The left end of a dresser needs a closed outer wall that also carries weight, up to about 550 N, to a 12 mm floor pad nailed into its lower edge near the rear. From the wall's lower front corner, posts 40 mm deep stand against its inner face, centred 20 and 388 mm back, each with three 8 mm dowels that stand out 9 mm at heights of 198, 498 and 838 mm; two 4 mm screws from a block under the top reach 10 mm in, at 81.5 and 321.5 mm back and 944 mm up. The wall ends flush with the dresser's rear, 417 mm back, and under an edge band at 988 mm. A stile is glued over its whole front edge, and a strip 15 mm thick to the top 29 mm of its inner face. Its outer face is seen, the room's humidity swings from 30 to 70 %, and 3,000 are needed a year.

A panel 417 mm wide in solid softwood would swell and shrink by several millimetres over that humidity range and work against the posts. MDF stays much closer to size, and it takes paint evenly on the outer face.

Thickness is set by the joints. The load is modest: 550 N on the 12 mm pad presses the lower edge with about 5 MPa. The dowel holes are 9.5 mm deep and leave 5.5 mm under the outer face. The screw pilots are 10.5 mm deep and leave 4.5 mm. So 15 mm board hides every fixing.

The panel is a plain rectangle, 417 x 988 mm, sawn and then drilled from the inner face only, in one jig. The glue faces are masked when it is painted.

The part in OpenSCAD (millimetres):

```openscad
// Left side. Origin in the middle of the lower edge; the front is towards -Y and the inner face towards +X.

$fn = 96;

DEPTH = 432;
HEIGHT = 991;
BOARD = 15;
BAND_T = 1;
TOP_T = 30;
GLIDE_H = 2;
BACK_T = 9;
SIDE_D = DEPTH - BOARD;
SIDE_H = HEIGHT - GLIDE_H - BAND_T;
TOP_D = DEPTH - BAND_T;
TOP_Z = HEIGHT - TOP_T;
SIDE_Y = BOARD + SIDE_D / 2;
TOP_Y = BAND_T + TOP_D / 2;
RAIL_H = 30;
FRAME_D = 40;
FRONT_Y = BOARD + FRAME_D / 2;
REAR_Y = DEPTH - BACK_T - FRAME_D / 2;
CLEAT_W = 45;  // corner cleats under the top
DOWEL_D = 8;
DOWEL_IN = 9;
SIDE_DOWEL_Z = [200, 500, 840];
CLEAT_SIDE_Y = [-120, 120];
TOP_RAIL_Z = TOP_Z - RAIL_H / 2;
CASE_SCREW_LENGTH = 55;
CASE_SCREW_PILOT = 2.5;
eps = 0.01;

// For screws that have already passed through so much.
function pilot_depth(length, passed) = length - passed + 0.5;

SIDE = [BOARD, SIDE_D, SIDE_H];

sockets = [for (y = [FRONT_Y, REAR_Y], z = SIDE_DOWEL_Z) [y - SIDE_Y, z - GLIDE_H]];
pilots = [for (y = CLEAT_SIDE_Y) [TOP_Y + y - SIDE_Y, TOP_RAIL_Z - GLIDE_H]];

// Blind holes in the inner face, at [y, z] points.
module inner_holes(points, d, depth) {
    for (p = points)
        translate([BOARD / 2 + eps, p[0], p[1]])
            rotate([0, -90, 0])
                cylinder(d = d, h = depth + eps);
}

difference() {
    translate([-BOARD / 2, -SIDE_D / 2, 0])
        cube(SIDE);
    inner_holes(sockets, DOWEL_D, DOWEL_IN + 0.5);
    inner_holes(pilots, CASE_SCREW_PILOT, pilot_depth(CASE_SCREW_LENGTH, CLEAT_W));
}
```
